Design the laminated core for the rotor of a small three-phase motor, four poles, 50 Hz, 2.7 N m at 1,400 rpm. It starts and reverses often.

The stator round it has an 80 mm bore, 24 slots and a 55 mm long stack; the rotor's iron should cover that length. The shaft's seat is 24.04 mm across and carries the core by grip alone. An aluminium cage will be cast straight into the core's slots, with end rings 48 to 78 mm across on both faces. The rotor is held between two ball bearings 96 mm apart and has to slide endways through the stator at assembly. Volume: 3,000 a year.

At 3,000 a year a stamping tool is worth having, so the core is a 55 mm stack of 0.5 mm electrical steel sheets, interlocked.

The outside is 79.3 mm, which leaves an air gap of 0.35 mm: small for the magnetising current, yet enough for run-out and for sliding the rotor in. The bore is 24 mm, so the shaft presses in with 0.04 mm of grip.

There are 22 slots, a different number from the stator's 24, and they twist by 15 degrees over the length. That is one stator slot pitch, and it evens out the pull as the teeth pass. The slots are pear-shaped, 2 mm wide inside and 5 mm outside, so the teeth between them stay about 5.4 mm wide all the way. A bridge of 0.85 mm closes each slot at the rim and keeps the molten aluminium in.

The model, in build123d:

```python
"""Rotor core."""

import math
from build123d import *

STACK_L = 55
BORE_D = 80
AIR_GAP = 0.35
BARS = 22
BAR_IN = (26, 1)
BAR_OUT = (36.3, 2.5)
SKEW = 15
ROTOR_BORE = 24


def polar(r, degrees):
    return r * math.cos(math.radians(degrees)), r * math.sin(math.radians(degrees))


def belt(discs):
    """The outline of a belt round discs (x, y, r), given anticlockwise."""
    pairs = list(zip(discs, discs[1:] + discs[:1]))
    ways = [math.degrees(math.atan2(b[1] - a[1], b[0] - a[0]) - math.acos((a[2] - b[2]) / math.dist(a[:2], b[:2]))) for a, b in pairs]
    with BuildSketch() as outline:
        with BuildLine():
            for k, (a, b) in enumerate(pairs):
                CenterArc(a[:2], a[2], ways[k - 1], (ways[k] - ways[k - 1]) % 360)
                Line(*[Vector(d[:2]) + polar(d[2], ways[k]) for d in (a, b)])
        make_face()
    return outline.sketch


def slot_outline(inner, outer):
    return belt([(place, 0, r) for place, r in (inner, outer)])


def rotor_bars():
    with BuildSketch() as bars:
        with PolarLocations(0, BARS):
            add(slot_outline(BAR_IN, BAR_OUT))
    return [Solid.extrude_linear_with_rotation(bar, (0, 0, 0), (0, 0, STACK_L), SKEW) for bar in bars.faces()]


stock = 0.0

with BuildPart() as core:
    with BuildSketch():
        Circle(BORE_D / 2 - AIR_GAP + stock)
        Circle(ROTOR_BORE / 2 - stock, mode=Mode.SUBTRACT)
    extrude(amount=STACK_L)
    add(rotor_bars(), mode=Mode.SUBTRACT)

result = core.part
```
